When the complete mast of a pallet truck goes onto its chassis, the crane needs one point to hold it by. The mast weighs about 500 kg. It hangs tilted, so the sling pulls up to 10° out of the mast's line, towards the chassis.

The lifting point stands on the upper cross tie, on the truck's centre line. Heights count from the tie's top face. An encoder 94 mm high has its foot 56 mm to the left of centre, and a cable bracket stands 76 mm to the right. The inner mast's head comes down to 285 mm when lowered; for the hoist it is blocked up out of the way. The point stays on the truck afterwards. We need 300 a year.

The sling has to be threaded above the encoder, yet the lowered mast head must still pass over the eye. I put the hole's centre 210 mm above the tie, and the top of the eye ends at 265 mm, 20 mm under the head.

One laser-cut plate of 12 mm S355, welded on edge to the tie, does the job. The stem is 50 mm wide and stays between encoder and bracket. It widens to a round head of 110 mm with a 70 mm hole, large enough for a webbing sling. But webbing must not bear on the plate itself: it needs an edge radius no smaller than its own thickness, and a laser-cut hole has none, so the sling could be cut with the mast hanging. So the 16 mm pin of a 2 t bow shackle goes through the hole, and the sling through the shackle. The shackle comes off before the mast head is lowered, as the head clears the eye by only 20 mm.

The tilted pull governs. Its side part is 4.9 kN x sin 10° = 0.85 kN, acting 245 mm above the weld. That is 209 N m. The shackle leans with the sling, so its pin bears on one edge of the hole, 6 mm off the plate's middle, and the upright part of the pull adds 4.8 kN x 6 mm = 29 N m. Together that is 238 N m on 1,200 mm³, or 198 MPa, plus 8 MPa of direct pull. Nearly 60% of the yield of 355 MPa is used.

The model, in OpenSCAD:

```openscad
/*
Hoisting eye. The crane sets the mast on the chassis by it.

The sling hangs in a 2 t bow shackle, never in the bare hole, whose edge would cut it.
The shackle comes off before the mast head is lowered.

Drawn flat about the hole's centre, with y up; the tie's top face is at y = -210.
UPPER_TIE_TOP and EYE_Z are heights above the floor.
*/

$fn = 96;

UPPER_TIE_TOP = 1845;
EYE_Z = 2055;
EYE_D = 110;

half = EYE_D / 2;
foot = UPPER_TIE_TOP - EYE_Z;

function unit(v) = v / norm(v);
function xy(p) = [p[0], p[1]];

// The corners of a symmetric outline, from its right half.
function both(side) = concat(
    side,
    [for (k = [len(side) - 1 : -1 : 0]) [-side[k][0], side[k][1], side[k][2]]]
);

// The points of a tangent arc at a corner between its two neighbours.
function arc(before, here, after, radius) =
    let (
        back = unit(before - here),
        on = unit(after - here),
        bisector = acos(back * on) / 2,
        reach = radius / tan(bisector),
        centre = here + unit(back + on) * radius / sin(bisector),
        start = here + back * reach - centre,
        end = here + on * reach - centre,
        from = atan2(start[1], start[0]),
        turn = sign(cross(start, end)) * (180 - 2 * bisector),
        steps = ceil($fn * abs(turn) / 360)
    )
    [for (k = [0 : steps])
        centre + radius * [cos(from + turn * k / steps), sin(from + turn * k / steps)]];

// Lines through corners (x, y, radius), with a tangent arc at each radius.
function path(corners) =
    let (n = len(corners))
    [for (k = [0 : n - 1])
        let (here = corners[k])
        each here[2] == 0
            ? [xy(here)]
            : arc(xy(corners[(k + n - 1) % n]), xy(here), xy(corners[(k + 1) % n]), here[2])];

linear_extrude(12)
    difference() {
        polygon(path(both([
            [25, foot, 0],
            [25, -80, 30],
            [half, -35, 50],
            [half, half, half - 0.1]
        ])));
        circle(d = EYE_D - 40);
    }
```
